Please design the box at the centre of a six-legged robot; we need five a year. Measure from its middle: x across, y along, z up.

The lid, 162 × 270 mm with 5 mm corners, lies on it at z = 31.75, held by M2.5 screws at (±76.5, ±130.5) and (±77.2, 0). Three leg ports sit on each long side at y = 0 and ±96, z = 0. Each has a 43.9 mm pilot 2.5 mm long, a flange 58 mm square, four M4 screws on a 46 mm square that reach 4.5 mm in, and a 2 mm dowel, 4 mm in, 24.5 mm below its axis. The leg's wires come in through the pilot. A leg may push up with 63 N, 205 mm outside the wall.

Two boards, 90 × 80 mm, are centred at y = ±50 with M3 screws at ±40 and ±35 from their middles. They need 6 mm free below. An M16 × 1.5 cable gland enters the +y end at z = 0. Every gram counts.

The legs load only the long sides. 63 N at 205 mm is 13 N·m, which pulls about 140 N on each of two M4 screws 46 mm from the other pair. Those walls are 6 mm thick, so the 4.5 mm of screw is fully held and the dowel's seat stays blind. The ends need only 2.5 mm and the floor 2 mm.

A 2.5 mm end wall would give the gland less than two turns of thread, so a 30 mm wide pad makes it 7 mm thick there.

I mill the box from solid 6061. A folded box would need thick blocks added behind all six ports. The inside corners have a radius of about 11 mm. That lets a stout cutter reach the 61.5 mm depth, and it leaves metal round the lid's corner screws, whose holes would otherwise come within 0.3 mm of the inside.

Posts 8 mm across and 7 mm high stand on the floor for the boards. Their M3 holes end inside the post.

The part in FreeCAD (millimetres):

```python
"""Body."""

import math

import FreeCAD as App
import Part
from FreeCAD import Vector

CLOCK_D = 2
CLOCK_L = 6
CLOCK_OUT = 2
EDGE, REAMER_END = 0.3, 0.7  # lead-in chamfer; room under a dowel
BODY_W = 162
BODY_L = 270
BOX_H = 63.5
BODY_R = 5
SIDE_WALL, END_WALL, FLOOR_T, BOX_CORNER = 6, 2.5, 2, 11
PORT_PITCH = 96
PORT_SCREW_PITCH = 46
PORT_SCREWS = [(i * PORT_SCREW_PITCH / 2, j * PORT_SCREW_PITCH / 2) for i in (1, -1) for j in (1, -1)]
PORT_PILOT_D = 44
PORT_DOWEL = (0, -24.5)
LID_SCREWS = [(i * (BODY_W / 2 - 4.5), j * (BODY_L / 2 - 4.5)) for i in (1, -1) for j in (1, -1)] + [(i * (BODY_W / 2 - 3.8), 0) for i in (1, -1)]
GLAND_D = 16
GLAND_PAD = (30, 7)
HUB_BOARD = (90, 80)
POST_D = 8
POST_H = 7
POWER_BOARD_Y, SWITCH_BOARD_Y = 50, -50
HUB_SCREWS = [(i * (HUB_BOARD[0] / 2 - 5), j * (HUB_BOARD[1] / 2 - 5)) for i in (1, -1) for j in (1, -1)]
POSTS = [(x, y + at) for at in (POWER_BOARD_Y, SWITCH_BOARD_Y) for x, y in HUB_SCREWS]
POST_TOP = -BOX_H / 2 + FLOOR_T + POST_H
SCREWS = {1.6: (0.35, 1.8, 3.3), 2: (0.4, 2.2, 4.1), 2.5: (0.45, 2.7, 4.8), 3: (0.5, 3.4, 6), 4: (0.7, 4.5, 7.5)}


def bores(shape, points, normal, d, depth):
    """Round holes that go into a face, from its points against its normal."""
    return shape.cut([Part.makeCylinder(d / 2, depth, p - normal * depth, normal) for p in points])


def lead_in(shape, points, normal, d):
    """The chamfer at the mouth of bores that take a pin or pilot."""
    return shape.cut([Part.makeCone(d / 2 - EDGE, d / 2 + EDGE, 2 * EDGE, p - normal * (2 * EDGE), normal) for p in points])


def drilled_depth(size, depth):
    return round(depth + 1.5 * SCREWS[size][0] + 0.1, 2)


def tapped(shape, points, normal, size, depth):
    """Blind tapped holes, drilled on past the thread."""
    shape = bores(shape, points, normal, size, depth)
    return bores(shape, points, normal, size - SCREWS[size][0], drilled_depth(size, depth))


def dowel_holes(shape, points, normal, d, depth):
    shape = bores(shape, points, normal, d, depth)
    return lead_in(shape, points, normal, d)


def clock_seats(shape, points, normal):
    """Where clocking dowels are pressed in."""
    return dowel_holes(shape, points, normal, CLOCK_D, CLOCK_L - CLOCK_OUT + REAMER_END)


def line(a, b):
    return Part.LineSegment(a, b).toShape()


def arc(centre, a, b):
    """The short arc from a to b."""
    middle = (a - centre) + (b - centre)
    middle.normalize()
    return Part.Arc(a, centre + middle * (a - centre).Length, b).toShape()


def box_room(z):
    x, y = BODY_W / 2 - SIDE_WALL, BODY_L / 2 - END_WALL
    cx, cy = x - BOX_CORNER, y - BOX_CORNER
    pad_x, pad_y = GLAND_PAD[0] / 2, BODY_L / 2 - GLAND_PAD[1]
    # beside the gland pad, an arc runs from the pad's corner into the end wall
    r = BOX_CORNER - 0.5
    arc_y = y - r
    arc_x = pad_x + math.sqrt(r**2 - (pad_y - arc_y) ** 2)
    right, left = [
        [
            arc(Vector(s * arc_x, arc_y, z), Vector(s * pad_x, pad_y, z), Vector(s * arc_x, y, z)),
            line(Vector(s * arc_x, y, z), Vector(s * cx, y, z)),
            arc(Vector(s * cx, cy, z), Vector(s * cx, y, z), Vector(s * x, cy, z)),
            line(Vector(s * x, cy, z), Vector(s * x, -cy, z)),
            arc(Vector(s * cx, -cy, z), Vector(s * x, -cy, z), Vector(s * cx, -y, z)),
        ]
        for s in (1, -1)
    ]
    pad = line(Vector(-pad_x, pad_y, z), Vector(pad_x, pad_y, z))
    end = line(Vector(cx, -y, z), Vector(-cx, -y, z))
    return Part.Face(Part.Wire([pad] + right + [end] + left[::-1]))


floor = -BOX_H / 2 + FLOOR_T
up = Vector(0, 0, 1)

part = Part.makeBox(BODY_W, BODY_L, BOX_H, Vector(-BODY_W / 2, -BODY_L / 2, -BOX_H / 2))
part = part.makeFillet(BODY_R, [e for e in part.Edges if abs(e.CenterOfMass.z) < 0.01])
part = part.makeChamfer(EDGE, [e for e in part.Edges if e.CenterOfMass.z < -BOX_H / 2 + 0.01])
part = part.cut(box_room(floor).extrude(Vector(0, 0, BOX_H)))
part = part.fuse([Part.makeCylinder(POST_D / 2, POST_H, Vector(x, y, floor)) for x, y in POSTS]).removeSplitter()
part = tapped(part, [Vector(x, y, POST_TOP) for x, y in POSTS], up, 3, 5.4)
part = tapped(part, [Vector(x, y, BOX_H / 2) for x, y in LID_SCREWS], up, 2.5, 5.4)
for side in (1, -1):
    wall = side * BODY_W / 2
    out = Vector(side, 0, 0)
    ports = [Vector(wall, k * PORT_PITCH, 0) for k in (-1, 0, 1)]
    part = bores(part, ports, out, PORT_PILOT_D, SIDE_WALL + 1)
    part = lead_in(part, ports, out, PORT_PILOT_D)
    part = bores(part, [p + Vector(0, x, y) for p in ports for x, y in PORT_SCREWS], out, 4, SIDE_WALL + 1)
    part = clock_seats(part, [p + Vector(0, PORT_DOWEL[0], PORT_DOWEL[1]) for p in ports], out)
part = bores(part, [Vector(0, BODY_L / 2, 0)], Vector(0, 1, 0), GLAND_D, GLAND_PAD[1] + 1)

result = part.removeSplitter()
Part.show(result)
```
